Needed: one piece to join a rubber foot to the piston rod of a hopping robot.

- The rod ends in an M10 x 1 thread. Of this, 11.7 mm stands out below the sensor's swivel bush, which has a 14 mm neck and rests on your part's top face.
- A sensor link, 22 mm across round that neck, must be kept from dropping off it.
- The foot is a standard crutch tip for 25 mm tube, 39 mm across at its widest. Its socket is 38.5 mm deep, with a 24 x 1.5 mm steel washer at the bottom.
- Landing force: 650 N along the axis, thousands of times.
- The part stops dead with the foot: 40 g at most.
- It is tightened against a nut on the rod, with the rubber foot off.

The crutch tip wants a 25 mm tube end, so the part is a turned spigot with a flange, in 6061-T6.

The spigot is 37 mm long and reaches the washer, which spreads the force over the rubber. Solid, the part would weigh about 61 g. A 22 mm bore takes out 31 g and leaves a wall of 1.5 mm; 650 N on its 111 mm² is 6 MPa, low enough for repeated landings.

A 12 mm web stays at the top and is threaded M10 x 1 right through, so it uses all the thread the rod offers.

The flange is 38 mm across and 5 mm thick. It holds the link up and covers the foot's rim. Two 3 mm holes, 14.5 mm from the axis, take a pin spanner; they lie just outside the spigot. The upper rim is rounded by 2.5 mm. Tumbling breaks the holes' edges.

The model, in FreeCAD:

```python
"""Foot adapter, drawn upside down: the flange's top face on z = 0, the spigot toward +z."""

import FreeCAD as App
import Part
from FreeCAD import Vector

LEAD = 0.5
EDGE_BREAK = 0.3  # on the flange's edge next to the rubber foot
LEG_CYL_ROD_D = 10
ADAPTER_D, ADAPTER_T, ADAPTER_EDGE = 38, 5, 2.5
SPANNER_HOLE_D = 3
SPANNER_HOLE_AT = 14.5
ADAPTER_SPIGOT_D, ADAPTER_SPIGOT_L, ADAPTER_BORE, ADAPTER_WEB = 25, 37, 22, 12  # for a 25 mm crutch tip


def edges_at(shape, z):
    return [e for e in shape.Edges if abs(e.CenterOfMass.z - z) < 1e-4]


height = ADAPTER_T + ADAPTER_SPIGOT_L

flange = Part.makeCylinder(ADAPTER_D / 2, ADAPTER_T)
flange = flange.makeFillet(ADAPTER_EDGE, edges_at(flange, 0))
flange = flange.makeChamfer(EDGE_BREAK, edges_at(flange, ADAPTER_T))

spigot = Part.makeCylinder(ADAPTER_SPIGOT_D / 2, height)
spigot = spigot.makeChamfer(LEAD, edges_at(spigot, height))

adapter = flange.fuse(spigot).removeSplitter()
adapter = adapter.cut(Part.makeCylinder(ADAPTER_BORE / 2, ADAPTER_SPIGOT_L, Vector(0, 0, ADAPTER_WEB)))
adapter = adapter.cut(Part.makeCylinder(LEG_CYL_ROD_D / 2, height + 2, Vector(0, 0, -1)))
for x in (SPANNER_HOLE_AT, -SPANNER_HOLE_AT):
    # for a pin spanner
    adapter = adapter.cut(Part.makeCylinder(SPANNER_HOLE_D / 2, ADAPTER_T + 2, Vector(x, 0, -1)))

result = adapter
Part.show(result)
```
